Wings and tail of a drone push on by hand and must lock by themselves. A stud on one half is caught by a sprung button in the other.

All in mm along the stud's axis from the joint face:

- Behind the face: a ⌀4.2 hole, then an M4 insert from −1.5 to −7.5.
- Ahead: a hole of ⌀9.8 to 6.5, then ⌀7.7 to 20.
- The button crosses at 8.5 and ends in a flat at 12.5. Its eye is ⌀7.6. At rest the eye's lower edge is 2.0 below the stud's axis; pressed down by 1.8, the eye is centred.
- The stud must press the button down as the halves close, against 6 N, and hold a pull of 20 N.
- It must be possible to tighten it with a spanner.
- Outdoors, often handled, −10 to 55 °C.
- Three per aircraft, 600 a year.

Round steps with a spanner collar point to turning from 8 mm hexagon bar. Stainless 303 cuts freely and does not rust where the finish would be rubbed off.

The tip is ⌀2, so it enters the resting eye with 1 mm to spare. A cone 4.5 long widens to the ⌀6.5 head and presses the button down by 1.25. The head's rear face is at 13, half a millimetre past the button's flat, so the button can rise behind it. There 1.25 mm of the head is caught.

The neck is ⌀3.5 and clears the eye's lower edge by 0.25. The hexagon stays as a collar 2.5 thick, which seats on the joint face. Behind it a ⌀3 relief leads to 4.5 mm of M4 thread. At 20 N the relief, the thinnest section, sees 3 MPa.

The model, in OpenSCAD:

```openscad
// Latch stud. Its cone presses the button down as wing or tail goes on; it is set in its insert with thread lock.

$fn = 96;

button_in = 8.5;
barrel_flat = 4;
stud_hex = 8;
stud_collar = 2.5;
stud_neck = 3.5;
stud_head = 6.5;
stud_cone = 4.5;
stud_thread = 6;
stud_reach = button_in + barrel_flat + 0.5;  // from the seam to the face of the head
stud_relief = 1.5;
stud_tip = 2;
stud_end = stud_reach + 1.5 + stud_cone;

module stud() {
    // thread, neck and head in one turned profile, joined inside the collar
    rotate_extrude()
        polygon([
            [0, -stud_thread],
            [1.5, -stud_thread],
            [2, 0.5 - stud_thread],
            [2, -stud_relief],
            [1.5, -stud_relief],
            [1.5, 0],
            [stud_neck / 2, stud_collar],
            [stud_neck / 2, stud_reach],
            [stud_head / 2, stud_reach],
            [stud_head / 2, stud_end - stud_cone],
            [stud_tip / 2, stud_end],
            [0, stud_end]
        ]);

    // hex collar, sized across its flats
    cylinder(r = stud_hex / 2 / cos(30), h = stud_collar, $fn = 6);
}

stud();
```
